We need the main plate of a 250 g camera quadcopter, 300 a year. Datum: craft centre, x left, y rearward.

- Motors at (±62, ±47.5), each lifting up to 4.5 N. Each has four M2 screws on a 9 mm circle, forming a square aligned with a line at 37.5° to x, and needs a 4.2 mm shaft hole.
- Circuit board below, on M2 screws at (±18, 0) and (0, ±18). Its upright plug socket, 6 x 2.9 mm, long side along y, comes up at (25.9, −4).
- Battery deck below, on M2 screws at (±21.5, ±15.3).
- Rubber dampers with 5.5 mm necks at (±8, −32) and (±9, 24). They carry a pod that must land on this plate after 0.4 mm of sideways sway: at the nose against faces at x ±11.4, y −38 to −41, and at the tail by a tongue 7.2 mm wide and 2 mm thick at y 25.6.
- Three 1.3 mm leads per motor pass from the top to the board.

Every gram counts.

One flat plate can hold every interface, so I rout it from 4 mm phenolic laminate. It is light and doesn't conduct, which suits a plate just above a live board.

Each arm has a tapered slot, 6 mm wide inboard and 3.2 mm outboard, that can take the motor leads down and saves mass. At its inner end two lands of about 2.8 mm remain. There the thrust gives 4.5 N x 39.6 mm / 15.2 mm³ = 12 MPa, far below the laminate's strength.

The motor pads are lobed round the screws. Windows lighten the body, and the left one passes the board's socket.

The nose ends in two prongs, 22 mm across, and the tail has an 8 mm notch. Both leave the pod 0.4 mm a side before it lands.

No inside corner is tighter than 1.1 mm, so a 2 mm cutter does the whole outline. The upper edges of outline and windows are bevelled 0.4 mm.

The part in CadQuery (millimetres):

```python
"""Base plate."""

import math
import cadquery as cq

ROTOR_X, ROTOR_Y = 62, 47.5
ARM_ANGLE = 37.5
QUARTERS = [(1, 1), (-1, 1), (-1, -1), (1, -1)]  # rear left, rear right, front right, front left
M2_CLEAR = 2.2
BASE_T = 4
PLATE_BEVEL = 0.4  # on the upper edges of outline, slots and windows
MOTOR_CIRCLE, SHAFT_CLEAR = 9, 4.2  # 1404 motor face: four M2 on a 9 mm circle
BOARD_SQUARE = 25.5  # whoop controller pattern, M2, turned by 45 degrees
CAGE_X, CAGE_Y = 21.5, 15.3
FRONT_POST, REAR_POST = (8, -32), (9, 24)
WAIST = (30.3, 15.8, 12)
ARM_ROOT = [(14, 23.2, 1.5), (23, 26.2, 20)]
ARM_NECK = (52.6, 43.2, 4), (56, 38.2, 4)  # where the arm's two edges run into the motor pad
PAD_LOBE, PAD_VALLEY = (11.2, 3), (6.6, 8)  # reach and corner radius
ARM_SLOT = (30.4, 23.6, 3), (45, 34.4, 1.6)
SIDE_WINDOW = [(27.8, 11.5, 1.2), (27.8, -11.5, 1.2), (21.5, -4.5, 4), (21.5, 4.5, 4)]
CORE_WINDOW = [(21, 10.3, 1.3), (12, 15.8, 2), (1.5, 14.5, 1.5), (1.5, 1.5, 1.5), (12.5, 1.5, 2)]  # inner part
NOTCH_X = 4
PRONG_X = 11
BASE_TAIL = [(NOTCH_X, 21.5, 1.5), (NOTCH_X, 28.4, 1), (13.2, 28.4, 4)]
BASE_NOSE = [(12.8, -22.8, 2), (12.8, -37.2, 0.6), (PRONG_X, -37.2, 1.1), (PRONG_X, -40.6, 0.8), (7.5, -40.6, 1.5), (3.2, -33.5, 3), (5.8, -22, 2)]
DAMPER_NECK = 5.5


def turned(point, angle, about=(0, 0)):
    """A corner or point turned about the origin, then moved to about."""
    c, s = math.cos(math.radians(angle)), math.sin(math.radians(angle))
    return (about[0] + point[0] * c - point[1] * s, about[1] + point[0] * s + point[1] * c, *point[2:])


def flipped(corners, sx, sy):
    return [(sx * x, sy * y, *rest) for x, y, *rest in corners]


def both_sides(corners):
    return corners + flipped(corners, -1, 1)[::-1]


def outline(corners):
    """A closed profile of straight lines and corner arcs."""
    ends = []
    for k, (x, y, r) in enumerate(corners):
        p = cq.Vector(x, y)
        a, b = ((cq.Vector(*corners[j][:2]) - p).normalized() for j in (k - 1, (k + 1) % len(corners)))
        half = math.acos(a.dot(b)) / 2
        ends.append((p + a * (r / math.tan(half)), p + (a + b).normalized() * (r / math.sin(half) - r), p + b * (r / math.tan(half))))
    start, middle, end = ends[0]
    profile = cq.Workplane("XY").moveTo(start.x, start.y).threePointArc(middle, end)
    for start, middle, end in ends[1:]:
        profile = profile.lineTo(start.x, start.y).threePointArc(middle, end)
    return profile.close()


def taper_slot(a, b):
    """A slot between two round ends (x, y, radius)."""
    p, q = cq.Vector(*a[:2]), cq.Vector(*b[:2])
    way = (q - p).normalized()
    angle = math.degrees(math.acos((a[2] - b[2]) / (q - p).length if hasattr(q, "length") else (a[2] - b[2]) / (q - p).Length))
    left, right = (cq.Vector(*turned((way.x, way.y), t)) for t in (angle, -angle))
    start, far = p + left * a[2], q + right * b[2]
    return (
        cq.Workplane("XY")
        .moveTo(start.x, start.y)
        .threePointArc(p - way * a[2], p + right * a[2])
        .lineTo(far.x, far.y)
        .threePointArc(q + way * b[2], q + left * b[2])
        .close()
    )


def square(side):
    return [(sx * side / 2, sy * side / 2) for sx, sy in QUARTERS]


def all_quarters(points):
    return [p for sx, sy in QUARTERS for p in flipped(points, sx, sy)]


ROTORS = all_quarters([(ROTOR_X, ROTOR_Y)])
LUGS = [turned((MOTOR_CIRCLE / 2, 0), 45 + 90 * k) for k in range(4)]
MOTOR_SCREWS = all_quarters([turned(lug, ARM_ANGLE, ROTORS[0]) for lug in LUGS])
CAGE_SCREWS = all_quarters([(CAGE_X, CAGE_Y)])
BOARD_SCREWS = [turned(p, 45) for p in square(BOARD_SQUARE)]
POSTS = both_sides([FRONT_POST, REAR_POST])

pad = [turned((reach, 0, r), ARM_ANGLE + 135 - 45 * k, ROTORS[0]) for k, (reach, r) in enumerate([PAD_LOBE, PAD_VALLEY] * 3 + [PAD_LOBE])]
arm = [*ARM_ROOT, ARM_NECK[0], *pad, ARM_NECK[1], WAIST]

plate = outline(both_sides(BASE_TAIL + arm + flipped(arm[1:], 1, -1)[::-1] + BASE_NOSE)).extrude(BASE_T)
for sx, sy in QUARTERS:
    plate = plate.cut(taper_slot(*flipped(ARM_SLOT, sx, sy)).extrude(BASE_T))
    plate = plate.cut(outline(flipped(CORE_WINDOW, sx, sy)).extrude(BASE_T))
for sx in (1, -1):
    plate = plate.cut(outline(flipped(SIDE_WINDOW, sx, 1)).extrude(BASE_T))

result = (
    plate.faces(">Z").edges().chamfer(PLATE_BEVEL)
    .faces(">Z").workplane(origin=(0, 0, 0))
    .pushPoints(MOTOR_SCREWS + CAGE_SCREWS + BOARD_SCREWS).hole(M2_CLEAR)
    .pushPoints(ROTORS).hole(SHAFT_CLEAR)
    .pushPoints(POSTS).hole(DAMPER_NECK)
)
```
